Beside each air damper of a generator housing, a steel wall strip has a window, 120 mm wide and 460 mm high, through which the damper's actuator is changed from the room; this cover shuts it so that air doesn't pass round the damper. Measured from the window's centre, two M6 threads lie 246 mm above and below, and a cable grommet begins 319 mm above; the strip offers only 10 mm of landing along one side of the window and 20 mm along the other. A gust of 0.5 kN/m² through the louvre can push on the cover from behind with 28 N, the air is at -15 to 40 °C and may be damp, and the yearly need is 80.

A flat plate is enough to shut a flat window, so the cover is laser-cut from 3 mm S235 and painted against damp. It measures 140 × 524 mm. The sides lap the window by 10 mm, which is all the landing there is on the narrower side. Top and bottom lap by 32 mm, which leaves room for the screws: each 6.6 mm hole lies 16 mm outside the window and 16 mm from the plate's end.

Two screws make the actuator quick to reach, but leave the long sides unheld. The thickness has to keep them shut. With 28 N spread over the 492 mm between the screws, the plate bows by 5 × 28 × 492³ / (384 × 210,000 × 315) = 0.7 mm. Sheet of 1.5 mm would bow eight times as far, over 5 mm, and let air past. The plate is symmetrical, so it fits either way up.

The part in CadQuery (millimetres):

```python
"""Actuator cover."""

import cadquery as cq

SIDES = (-1, 1)
CLEAR = {4: 4.5, 4.8: 5.5, 5: 5.5, 6: 6.6, 8: 9, 10: 11, 12: 13.5, 16: 17.5, 20: 22, 24: 26}
ACCESS_Y, ACCESS_H, ACCESS_LAP, ACCESS_T = (1280, 1400), 460, (10, 32), 3


def access_screws(y=0, z=0):
    return [(y, z + side * (ACCESS_H + ACCESS_LAP[1]) / 2) for side in SIDES]


def make_actuator_cover():
    return (
        cq.Workplane("YZ")
        .rect(ACCESS_Y[1] - ACCESS_Y[0] + 2 * ACCESS_LAP[0], ACCESS_H + 2 * ACCESS_LAP[1])
        .pushPoints(access_screws())
        .circle(CLEAR[6] / 2)
        .extrude(ACCESS_T)
    )


result = make_actuator_cover()
```
